- A vertical frame member at the corner of a clear dust hood. It carries the top frame and holds the upright edge of one pane, or of two that meet at 90°.
- Lower and upper corner pieces leave 557 mm between them. Their faces are 30 x 30 mm with R20 on the hood's outside edge; the member should continue that outline.
- Each corner piece enters by 25 mm with a spigot shaped to suit the member's inside. One 2.9 mm tapping screw per end sits 12 mm from the end and 22 mm from one outer face, driven from inside the hood.
- Panes: 4.75 to 5.25 mm thick, mid-plane 11 mm behind each outer face. They are up to 1,020 mm wide between members and grow by up to 5 mm; they must not fall out when shrunk.
- Tension when the hood is lifted: 110 N.
- 180 a year. Wiped with solvents.

The same outline runs over the whole 557 mm, with two grooves in it, so this is an extrusion. Alloy 6063 suits thin hollow sections; the length is sawn, drilled in a jig and powder-coated.

Each groove is 5.6 mm wide as extruded. About 0.08 mm of powder coat on each flank leaves 5.44 mm, which takes the thickest pane with 0.19 mm to spare; the extruder's minus tolerance on the width must stay within that. The groove is 9 mm deep. If a pane has 5 mm of play and lies fully to one side, its other edge is still held by 4 mm. The grooves lie in the two inner faces, centred 11 mm from the outside, and leave the R20 edge whole.

Walls are 2 mm everywhere, also round the grooves. The metal section is about 280 mm², so 110 N gives only 0.4 N/mm². Handling and drilling need the wall more than the load does.

The hollow inside receives the corners' spigots. One 3.4 mm hole near each end, in an inner face, passes the screw, so the outer faces stay free of heads.

CAD program (CadQuery, mm):

```python
"""Upright."""

import math

import cadquery as cq

CLEAR = {2.2: 2.7, 2.5: 2.9, 2.9: 3.4, 3: 3.4, 4: 4.5, 5: 5.5, 6: 6.6, 8: 9}
HOOD_HIGH = 620
MEMBER, MEMBER_ROUND, MEMBER_WALL, SILL_HIGH = 30, 20, 2, 33
GROOVE_AT, GROOVE_WIDE, GROOVE_DEEP = 11, 5.6, 9
SPIGOT_SCREW = (22, 12)
UPRIGHT = HOOD_HIGH - MEMBER - SILL_HIGH


def member_outline(inset):
    """The outline of a hood member about its outer corner, drawn in by inset."""
    far = MEMBER - inset
    floor = MEMBER - GROOVE_DEEP - inset
    low = GROOVE_AT - GROOVE_WIDE / 2 - inset
    high = GROOVE_AT + GROOVE_WIDE / 2 + inset
    middle = MEMBER_ROUND - (MEMBER_ROUND - inset) * math.sqrt(0.5)
    return (
        cq.Workplane("XY")
        .moveTo(MEMBER_ROUND, inset)
        .lineTo(far, inset)
        .lineTo(far, low)
        .lineTo(floor, low)
        .lineTo(floor, high)
        .lineTo(far, high)
        .lineTo(far, far)
        .lineTo(high, far)
        .lineTo(high, floor)
        .lineTo(low, floor)
        .lineTo(low, far)
        .lineTo(inset, far)
        .lineTo(inset, MEMBER_ROUND)
        .threePointArc((middle, middle), (MEMBER_ROUND, inset))
        .close()
    )


length = UPRIGHT

bar = member_outline(0).extrude(length).cut(member_outline(MEMBER_WALL).extrude(length))

screw_holes = (
    cq.Workplane("XZ", origin=(0, MEMBER, 0))
    .pushPoints([(SPIGOT_SCREW[0], z) for z in (SPIGOT_SCREW[1], length - SPIGOT_SCREW[1])])
    .circle(CLEAR[2.9] / 2)
    .extrude(MEMBER_WALL)
)

result = bar.cut(screw_holes)
```
